Ten motor units and a junction box on an underwater vehicle share the oil of one compensator. Design the piece that joins all twelve lines.

It sits on top of a 60 mm wide beam that runs across the vehicle. The datum is the middle of the beam's top face. M6 nuts can be set anywhere in two slots, 15 mm ahead of and behind the centre line. There is room for 150 mm to each side and 60 mm up.

Five lines leave forward, five aft, and one to each side. Each has an M10 × 1 fitting with an O-ring, a hexagon of 14 mm across flats and a thread 8 mm long, for 6 mm tube. A spanner must get at each.

The oil is only 0.3 bar above the sea around it, and flows slowly as depth and temperature change. Sea water outside. Five a year.

With only 0.3 bar to hold, passages and spanners decide the shape, not strength. One block of 6061, 50 × 160 × 32 mm, replaces a chain of tees and its many joints.

An 8 mm gallery runs the whole length and ends in a port at each side. Five 5 mm ways cross it from front to back, and each serves two ports. That makes twelve ports from six straight drillings, with no plugged holes.

The ports are 22 mm apart. A 14 mm hexagon is 16.2 mm over its corners, so almost 6 mm is left between neighbours. That is too little for a common open spanner, about 30 mm over its jaws. A ring spanner, about 22 mm over its head, clears the next hexagon by almost 3 mm, so each fitting is tightened with one before its tube goes on. Threads are 10 mm deep for the fittings' 8 mm.

Four M6 screws go down into the beam's slots, 66 mm either side of the middle. There they miss the outermost ways and leave almost 7 mm of metal beside the end ports. It is milled from plate and drilled from above and from all four sides.

CAD program (build123d, mm):

```python
"""Oil manifold. One gallery joins the compensator to the ten pods and the junction box."""

from build123d import *

AHEAD, PORT, UP = Vector(1, 0, 0), Vector(0, 1, 0), Vector(0, 0, 1)
BOTH = (-1, 1)  # aft and ahead, or starboard and port
CLEAR = {3: 3.4, 4: 4.5, 5: 5.5, 6: 6.6, 8: 9, 10: 11, 12: 13, 20: 22}  # clearance holes
SLOT_OFF = 15
OIL_THREAD = 10
OIL_PITCH = 1
MANIFOLD = (50, 160, 32)
MANIFOLD_PITCH = 22
MANIFOLD_SCREW = 66
GALLERY_D = 8
OIL_WAY_D = 5


def at(point, way=UP, x=None):
    """A place whose z points along way."""
    return Plane(origin=Vector(point), z_dir=way, x_dir=x).location


def corners(x, y, z=0):
    return [Vector(i * x, k * y, z) for i in BOTH for k in BOTH]


def outline(*points):
    """A sketch through (x, y) corners; a third number rounds that corner."""
    with BuildSketch() as sketch:
        Polygon(*[p[:2] for p in points], align=None)
        for p in points:
            if len(p) == 3:
                fillet(sketch.vertices().sort_by_distance((*p[:2], 0))[0], p[2])
    return sketch.sketch


def symmetric(*points):
    """The right half of an outline, and its mirror image."""
    return outline(*points, *[(-p[0], *p[1:]) for p in reversed(points) if p[0]])


def boss(spots, d, length, way=UP, mode=Mode.ADD):
    with Locations(*[at(p, way) for p in spots]):
        Cylinder(d / 2, length, align=(Align.CENTER, Align.CENTER, Align.MIN), mode=mode)


def block(size, centre=(0, 0, 0), radius=0, mode=Mode.ADD):
    """A block that stands on centre, with upright corners of that radius."""
    x, y = size[0] / 2, size[1] / 2
    rounding = (radius,) if radius else ()
    extrude(Pos(centre) * symmetric((x, -y, *rounding), (x, y, *rounding)), size[2], mode=mode)


def holes(spots, d, depth, way=UP):
    """Holes that open toward way."""
    boss(spots, d, depth, -way, Mode.SUBTRACT)


MANIFOLD_SCREWS = corners(SLOT_OFF, MANIFOLD_SCREW)


def manifold_port(way, k=0):
    """The mouth of a port on the face that looks along way, k pitches to port of its middle."""
    return Vector(way.X * MANIFOLD[0] / 2, way.Y * MANIFOLD[1] / 2 + k * MANIFOLD_PITCH, MANIFOLD[2] / 2)


with BuildPart() as part:
    block(MANIFOLD, radius=4)
    holes([manifold_port(PORT)], GALLERY_D, MANIFOLD[1], PORT)
    holes([manifold_port(AHEAD, k) for k in range(-2, 3)], OIL_WAY_D, MANIFOLD[0], AHEAD)
    for i in BOTH:
        for way, ports in ((AHEAD * i, range(-2, 3)), (PORT * i, [0])):
            holes([manifold_port(way, k) for k in ports], OIL_THREAD, 10, way)
            holes([manifold_port(way, k) for k in ports], OIL_THREAD - OIL_PITCH, 13, way)
    holes([p + UP * MANIFOLD[2] for p in MANIFOLD_SCREWS], CLEAR[6], MANIFOLD[2])

result = part.part
```
